A coil spring on a cleaning robot's brush mount is dropped in from above through a Ø23 hole in a 4 mm steel tab. Something must then close the hole, push the spring down its last 18 mm, and hold it there for years of wet service. Fitters should be able to let it off again slowly.

Take the spring's axis at the tab's upper face as datum. On top of the spring sits a plastic plug, Ø22, with a Ø8 pip 3.5 mm high pointing up; with the spring fitted, the plug's flat lies level with the tab's upper face. The tab has M5 threads 17 mm to the left and right of the axis. A set screw's flank stands 25 mm to the right, and the tab ends 18 mm ahead. The fitted spring pushes up with 161 N. One per robot, 300 robots a year.

A flat plate does all of it: two long screws in the tab's threads draw it down evenly, and back it off under control. I cut it by laser from 4 mm S235, which is cheap and stiff, and paint it against the wet.

The plate is 46 × 26 mm with 8 mm corners. Half its length is 23 mm, so it clears the set screw by 2 mm; half its width is 13 mm, inside the tab's front edge and still wider than the 23 mm hole. The screw holes are 5.5 mm, 34 mm apart. In the middle an 8.2 mm hole centres the plug by its pip, which at 3.5 mm stays below the top face.

Between the screws the spring bends it with 161 × 34 / 4 = 1,370 N mm. Through the centre hole 17.8 × 4 mm of steel remains, so the stress is 29 MPa.

The model, in build123d:

```python
"""Spring cap."""

from build123d import *

CLEAR = {3: 3.4, 4: 4.5, 5: 5.5, 6: 6.6, 8: 9}
BUSH_PLAY = 0.2
PIP = (8, 3.5)
SPRING_CAP = (46, 26, 4)
CAP_SCREW_OUT = 17

with BuildPart() as cap:
    with BuildSketch():
        RectangleRounded(*SPRING_CAP[:2], 8)
        Circle((PIP[0] + BUSH_PLAY) / 2, mode=Mode.SUBTRACT)
        with GridLocations(2 * CAP_SCREW_OUT, 0, 2, 1):
            Circle(CLEAR[5] / 2, mode=Mode.SUBTRACT)
    extrude(amount=SPRING_CAP[2])

result = cap.part
```
